At the foot of a 10 kV bushing, under oil, something has to hold the M12 stem, pull it tight against the porcelain and take the cable from the winding.

Datum: the stem's axis and the porcelain's lower face.

- That face has a 22 mm bore and a slot right across it, 19.5 mm wide and 8 mm deep. Oil enters the bore through the slot.
- Below it lie a cushion and a disc spring, together 4.4 mm high when loaded, both with a 28.5 mm bore. The spring's inner edge bears on this part and must be centred by it.
- The nut on top of the stem is tightened to 10 N m, which pulls with 4 kN. It is slackened by up to 3 mm to bleed air. The stem may not turn either time.
- The cable's M8 ring lug, 3 mm thick, sits upright 20 mm from the axis, facing square to the slot, its hole 13.4 mm down.
- The bushing is lowered through a 74 mm hole with this part on it.
- 115.5 A; 75 kV impulse; oil at 100 °C.
- 600 a year.

One turned piece can be nut, key and cable terminal. Brass C360 conducts, cuts clean threads and isn't magnetic.

The body is a collar 48 mm across and 18 mm high, which passes the 74 mm hole easily. Its rims have a 3 mm radius, since sharp edges would concentrate the field under impulse.

The key on top is milled from a 28 mm round, so its ends centre the spring's 28.5 mm bore. Its flats are 18 mm apart and leave 0.75 mm on each side in the slot. It stands 10.5 mm high: 4.4 mm pass the cushion and spring, and 6.1 mm enter the slot. With the nut slackened by 3 mm, 3.1 mm are still engaged, so the key can't turn. The stem still can: as drawn it is only screwed in, and its thread there grips no harder than the one in the nut, so a spanner on the nut can turn it in the key. It must be brazed in before the spring goes on. Above the key 1.9 mm of the slot stay free for oil.

The M12 thread runs through collar and key, 28.5 mm in all. A flat 20 mm from the axis seats the lug at mid-height of the collar, and its M8 thread runs 14 mm in to the stem's bore.

CAD program (build123d, mm):

```python
"""HV socket. Rounded collar on the stem's lower end: its key centres the disc spring and holds the stem, once that is brazed in, against a spanner, and the line lead's lug is bolted to its flat.

The origin is on the stem's axis at the collar's mid-height, 13.4 below the porcelain's lower face; z points up."""

from build123d import *

BACK = (0, 1, 0)
UP = (0, 0, 1)
ON_Z = (Align.CENTER, Align.CENTER, Align.MIN)
HV_STEM = 12
SOCKET_D = 48
SOCKET_H = 18
SOCKET_FLAT = 20
KEY_D = 28
KEY_W = 18
KEY_H = 10.5


def drill(points, d, depth, way=UP, mode=Mode.SUBTRACT):
    """Holes from the points along way, in the part being built."""
    with Locations(*[Plane(p, z_dir=way).location for p in points]):
        Cylinder(d / 2, depth, align=ON_Z, mode=mode)


def block(x, y, z, mode=Mode.ADD):
    """A box between the limits x, y and z, in the part being built."""
    with Locations((sum(x) / 2, sum(y) / 2, sum(z) / 2)):
        Box(x[1] - x[0], y[1] - y[0], z[1] - z[0], mode=mode)


top = SOCKET_H / 2
with BuildPart() as p:
    Cylinder(SOCKET_D / 2, SOCKET_H)
    fillet(p.edges().filter_by(GeomType.CIRCLE), 3)
    with BuildSketch(Plane.XY.offset(top)):
        Circle(KEY_D / 2)
        Rectangle(2 * KEY_D, KEY_W, mode=Mode.INTERSECT)
    extrude(amount=KEY_H)
    block((-SOCKET_D, SOCKET_D), (-SOCKET_D, -SOCKET_FLAT), (-top, top), Mode.SUBTRACT)
    drill([(0, 0, -top)], HV_STEM, SOCKET_H + KEY_H)
    drill([(0, -SOCKET_FLAT, 0)], 8, SOCKET_FLAT, BACK)

result = p.part
```
